Front cover for a sealed camera housing, IP65, 100 a year. Datum: its centre, X aft, Y up.

Housing: octagon with corners (145, ±66), (106, ±92), (-86, ±92), (-145, ±62), rounded R5.5; M4 threads at those radii's centres and (0, ±86.5); 4 mm pins at (±50, 86.5); flange 14 wide. In front, 11 mm from the housing's mouth, a 272 x 162 round-ended faceplate presses a sponge gasket on sixteen M3: 67 mm from each lens at 0, ±48, ±96° from outward, then (0, ±74), (±22, ±27).

Lenses at (±55, 0) need 52 mm openings. Twelve lamps, 59 mm from them at ±24, ±72, ±120°, need 24 mm; they stand 1.8 mm proud of a circuit board inside. A 0.7 kg camera bracket, foot 52 x 50, mounts inside: M4 at (±13, 17), (0, -4), 4 mm dowels at (±14, -4).

This cover is also the datum for the cameras, so I mill it from 6061-T6 plate and locate the bracket with two dowels.

The 11 mm is split into a 5 mm octagonal flange and a 6 mm raised oblong that backs the gasket. From inside, a hollow 8 mm deep takes the circuit board and leaves a 3 mm floor. Seats 3 mm high carry the board, so the lamps stop 1.2 mm short of the floor.

Between the lenses a 52 x 62 pad stays at full thickness. The bracket stands there on solid metal, and the inner faceplate screws find their depth in it. Lugs left in the hollow's wall carry the outer ones. All sixteen M3 holes stop short of the inside, so they can't leak. The bracket's and board's holes run through, but the gasket covers them.

A groove of 2.7 x 1.5 mm in the flange takes a 2 mm silicone cord. The M4 heads are sunk into the front.

The part in CadQuery (millimetres):

```python
"""Optical head. Closes the housing. The strobe board lies in its hollow, and the stereo bar stands on the pad between the lenses."""

from math import cos, radians, sin, tan
import cadquery as cq

BASELINE = 110
PITCH = {2: 0.4, 3: 0.5, 4: 0.7, 5: 0.8, 6: 1, 8: 1.25, 12: 1.75}
CLEARANCE = {2: 2.4, 3: 3.4, 4: 4.5, 5: 5.5, 6: 6.6, 8: 9}
SUNK_HEAD = 2.24  # ISO 10642: head over thread diameter
EDGE_BREAK = 0.3  # on the cut edges that a hand meets
GROOVE_W = 2.7
GROOVE_DEPTH = 1.5
FACE_R = 81
FACE_T = 7.7
LED_CIRCLE_R, LED_STEP, LEDS_A_LENS = 59, 48, 6
LED_THROAT_D = 24
FACE_SCREW_R, FACE_SCREW_INNER, FACE_SCREW_MID = 67, (22, 27), 74
GASKET_SQUEEZED = 1.3
APERTURE_D = 52
HALF_LENGTH, HALF_HEIGHT, SLOPE = 145, 92, 27
FRONT_FLAT, REAR_FLAT, REAR_ROOF = 62, 66, 106
CORNER_R = 5.5
FLANGE_W = 14
MOUTH_R = 10
SEAL_INSET = 10
PLATE_T = 5
SEAT_X = FACE_T + GASKET_SQUEEZED
HOUSING_X = 20
HEAD_T = HOUSING_X - SEAT_X
HEAD_ROOM_R, HEAD_FLOOR, HEAD_LUG, HEAD_BLEND, BAR_PAD = 76, 3, 8, 5.5, (52, 62)
STROBE_SEAT_D, STROBE_SEAT_H, STROBE_SEAT_R = 7, 3, 40
BLIND_THREAD = 7.5
COVER_PINS = [(y, HALF_HEIGHT - CORNER_R) for y in (-50, 50)]
PIN_HOLE = 4.2
BAR_SCREWS = [(-13, 17), (13, 17), (0, -4)]
BAR_DOWELS = [(-14, -4), (14, -4)]
DOWEL_D = 4


def polar(radius, angle):
    return radius * cos(radians(angle)), radius * sin(radians(angle))


def shift(x, y=0):
    return cq.Location((x, y, 0))


def spin(angle):
    return cq.Location((0, 0, 0), (0, 0, 1), angle)


EYES = [spin(turn) * shift(BASELINE / 2) for turn in (0, 180)]
LEDS = [eye * spin(LED_STEP * (k - (LEDS_A_LENS - 1) / 2)) * shift(LED_CIRCLE_R) for eye in EYES for k in range(LEDS_A_LENS)]
LUGS = [eye * spin(LED_STEP * k) * shift(FACE_SCREW_R) for eye in EYES for k in range(-2, 3)] + [spin(turn) * shift(FACE_SCREW_MID) for turn in (-90, 90)]
FACE_SCREWS = LUGS + [shift(a * FACE_SCREW_INNER[0], b * FACE_SCREW_INNER[1]) for a in (-1, 1) for b in (-1, 1)]
STROBE_SEATS = [eye * shift(*polar(STROBE_SEAT_R, LED_STEP * k)) for eye in EYES for k in (-2, 0, 2)]
RISE = tan(radians(SLOPE))
UPPER = [(HALF_LENGTH, REAR_FLAT), (REAR_ROOF, HALF_HEIGHT), (-HALF_LENGTH + (HALF_HEIGHT - FRONT_FLAT) / RISE, HALF_HEIGHT), (-HALF_LENGTH, FRONT_FLAT)]
OCTAGON = UPPER + [(y, -z) for y, z in reversed(UPPER)]

inside = cq.Plane.XY(origin=(0, 0, HEAD_T))
floor = cq.Plane.XY(origin=(0, 0, HEAD_FLOOR))
seats = cq.Plane.XY(origin=(0, 0, HEAD_FLOOR + STROBE_SEAT_H))
front = cq.Plane(origin=(0, 0, 0), xDir=(1, 0, 0), normal=(0, 0, -1))
flange = cq.Plane(origin=(0, 0, HEAD_T - PLATE_T), xDir=(1, 0, 0), normal=(0, 0, -1))


def drilled(part, face, points, d, depth):
    return part.copyWorkplane(cq.Workplane(face)).pushPoints(points).hole(d, depth)


def blind_thread(part, face, points, d, depth):
    part = drilled(part, face, points, d, depth)
    return drilled(part, face, points, d - PITCH[d], depth + 2 * PITCH[d])


def countersunk(part, face, points, d, depth):
    return part.copyWorkplane(cq.Workplane(face)).pushPoints(points).cskHole(CLEARANCE[d], SUNK_HEAD * d, 90, depth)


def round_lenses(radius, face="XY"):
    return cq.Workplane(face).slot2D(BASELINE + 2 * radius, 2 * radius)


def head_room():
    """The hollow of the head that the strobe board lies in. Lugs carry the outer face screws."""
    lugs = (
        cq.Workplane(floor)
        .pushPoints([lug * shift(HEAD_LUG) for lug in LUGS])
        .slot2D(3 * HEAD_LUG, HEAD_LUG)
        .extrude(-HEAD_T)
    )
    return (
        round_lenses(HEAD_ROOM_R, floor)
        .extrude(-HEAD_T)
        .cut(lugs)
        .faces(">Z")
        .wires()
        .toPending()
        .offset2D(-HEAD_BLEND)
        .offset2D(HEAD_BLEND)
        .extrude(HEAD_T, combine=False)
    )


def octagon(inset, radius, depth):
    outline = cq.Workplane(inside).polyline(OCTAGON).close()
    if inset:
        outline = outline.offset2D(-inset, "intersection")
    return outline.extrude(-depth).edges("|Z").fillet(radius)


corners = cq.Workplane("XY").polyline(OCTAGON).close().offset2D(-CORNER_R, "intersection").vertices().vals()
COVER_SCREWS = [(corner.X, corner.Y) for corner in corners]
COVER_SCREWS += [(0, side * (HALF_HEIGHT - CORNER_R)) for side in (-1, 1)]


def cover_seal_groove():
    radius = MOUTH_R + FLANGE_W - SEAL_INSET
    outer = octagon(SEAL_INSET - GROOVE_W / 2, radius + GROOVE_W / 2, GROOVE_DEPTH)
    inner = octagon(SEAL_INSET + GROOVE_W / 2, radius - GROOVE_W / 2, GROOVE_DEPTH)
    return outer.cut(inner)


plate = octagon(0, CORNER_R, PLATE_T).faces("|Z").edges().chamfer(EDGE_BREAK)
face = round_lenses(FACE_R).extrude(HEAD_T - PLATE_T).faces("<Z").edges().chamfer(EDGE_BREAK)
bar_pad = cq.Workplane("XY").rect(*BAR_PAD).extrude(HEAD_T).edges("|Z").fillet(3)
strobe_seats = cq.Workplane(floor).pushPoints(STROBE_SEATS).circle(STROBE_SEAT_D / 2).extrude(STROBE_SEAT_H)

head = plate.union(face).cut(head_room()).union(bar_pad).union(strobe_seats).cut(cover_seal_groove())
head = drilled(head, floor, EYES, APERTURE_D, HEAD_FLOOR)
head = drilled(head, floor, LEDS, LED_THROAT_D, HEAD_FLOOR)
head = drilled(head, seats, STROBE_SEATS, 3, HEAD_T)
head = drilled(head, inside, BAR_SCREWS, 4, HEAD_T)
head = drilled(head, inside, BAR_DOWELS, DOWEL_D - 0.02, HEAD_T)
head = drilled(head, inside, COVER_PINS, PIN_HOLE, PLATE_T)
head = blind_thread(head, front, FACE_SCREWS, 3, BLIND_THREAD + 0.5)
head = countersunk(head, flange, COVER_SCREWS, 4, PLATE_T)

result = head
```
